- Joins the magnet ring of a slow direct-drive gimbal motor to its shaft and covers the motor.
- Datum: the motor's mounting face, z = 0, on the shaft's axis.
- Magnet ring: 36 mm outside, 8 mm high, with its own back iron. It must sit from z = 5.7 to 13.7.
- Shaft: its 4 mm part ends in a step at z = 15.5; a 2.5 mm seat runs on to z = 18.5.
- Inside: a fixed flange 34 mm across up to z = 4; bearing tower and retainer up to z = 14.7, within 7 mm of the axis; fixed coils up to z = 14.9, within 14 mm.
- The mounting plate below is 38.5 mm across and does not turn.
- Peak torque 0.1 N m, about 200°/s.
- Needed: 400 a year.

The magnet ring brings its own back iron, so the bell carries no flux and can be aluminium. I turn it as a plain cup from 6061.

Outside it matches the 38.5 mm plate. The 36 mm bore leaves a 1.25 mm wall and runs 1 mm clear of the fixed flange. The skirt stops at z = 0.5, so it never rubs on the plate. At z = 13.7 the bore steps in by 1 mm; the magnet ring is pushed against this ledge and needs no gauge.

The end wall is 3 mm thick, the full length of the shaft's seat. Its hole is 2.48 mm for a light press, backed by retaining compound. Peak torque puts 0.1 N m / 1.25 mm = 80 N on the 18.8 mm² of joint between the lead-ins, or 4.2 MPa, which the compound alone can hold. The shaft's step sets the height and leaves 0.6 mm over the coils.

At this speed the bell needs no vents.

The model, in FreeCAD:

```python
"""Gimbal bell."""

import FreeCAD as App
import Part
from FreeCAD import Vector

LEAD_IN, PRESS = 0.3, 0.02
RING_D = 38.5
G_SEAT_D = 2.5
G_LENGTH = 18.5
G_FLOOR = 3
G_BORE = 36
G_SKIRT = 0.5
G_STATOR_H = 7
G_STATOR_Z = 6.2
G_LEDGE = G_STATOR_Z + G_STATOR_H + 0.5


def section(points):
    """Half the section of a round piece, as (radius, z)."""
    corners = [Vector(x, 0, z) for x, z in points]
    return Part.Face(Part.makePolygon(corners + corners[:1]))


r, bore, under = RING_D / 2, (G_SEAT_D - PRESS) / 2, G_LENGTH - G_FLOOR
bell = section([(bore, under + LEAD_IN), (bore + LEAD_IN, under), (G_BORE / 2 - 1, under), (G_BORE / 2 - 1, G_LEDGE), (G_BORE / 2, G_LEDGE),
                (G_BORE / 2, G_SKIRT + 0.3), (G_BORE / 2 + 0.3, G_SKIRT), (r, G_SKIRT), (r, G_LENGTH - 0.6), (r - 0.6, G_LENGTH), (bore, G_LENGTH)]).revolve(Vector(0, 0, 0), Vector(0, 0, 1), 360)

result = bell
Part.show(result)
```
